Design the core of a small driven wheel that helps a sewer crawler over humps. A ribbed rubber tyre, 120 mm outside and 80 mm inside, is bonded round it from 70 to 92 mm; all stations count outward from the vehicle's centre plane.

The wheel has to fit over a fixed bearing cap. The cap's flange is 56 mm across up to station 72, then narrows to 44 mm at 77.5; its screw heads reach station 75, within 55 mm across. From there a 34 mm nose runs to 90.5. Nothing may rub.

The axle offers a 13 mm hexagon from 91 to 96.5, with a shoulder at 91. A 20 mm washer under an M6 screw bears on the hub at 97. Expect 108 N radially and 9.7 N m if the wheel jams, in wet grit. Yearly need: 120.

The bearing cap fills most of the wheel, so the core is a deep cup with its drive at the outer end. I turn it from 6061-T6 bar and anodise it; only the hexagon needs broaching.

The rim is a plain 80 mm cylinder, 22 mm wide, for the bond. Inside, a 59 mm recess clears the cap's flange by 1.5 mm all round. A 35 mm bore then follows the nose with 0.5 mm radial clearance, a narrow gap that keeps coarse grit away from the seals.

The hub web runs from 91 to 97. That leaves 0.5 mm in front of the nose, and lets the screw clamp the web between the washer and the axle's shoulder. On the 5.5 mm of shared hexagon, 9.7 N m gives a peak pressure of about 63 MPa, which the alloy carries. Outside the rim, the hub tapers from 43 to 40 mm.

The model, in CadQuery:

```python
"""Middle core."""

import math
import cadquery as cq

COLLAR_D = 40
COLLAR_X = 78
MID_X = 70
MID_W = 22
MID_CORE_D = 80
MID_HUB = 97
SEAT_X = 91
MID_HEX = 13
CAP_D = 56
CAP_NOSE = 34

face = MID_X + MID_W
core = (
    cq.Workplane("XZ")
    .polyline([
        (CAP_D / 2 + 1.5, MID_X),
        (MID_CORE_D / 2 - 0.5, MID_X),
        (MID_CORE_D / 2, MID_X + 0.5),
        (MID_CORE_D / 2, face),
        (COLLAR_D / 2 + 1.5, face),
        (COLLAR_D / 2, MID_HUB),
        (0, MID_HUB),
        (0, SEAT_X),
        (CAP_NOSE / 2 + 0.5, SEAT_X),
        (CAP_NOSE / 2 + 0.5, COLLAR_X + 0.5),
        (CAP_D / 2 + 1.5, COLLAR_X + 0.5),
    ])
    .close()
    .revolve(360, (0, 0), (0, 1))
)

hexagon = (
    cq.Workplane("XY", origin=(0, 0, SEAT_X))
    .polygon(6, MID_HEX / math.cos(math.pi / 6))
    .extrude(MID_HUB - SEAT_X)
)

result = core.cut(hexagon)
```
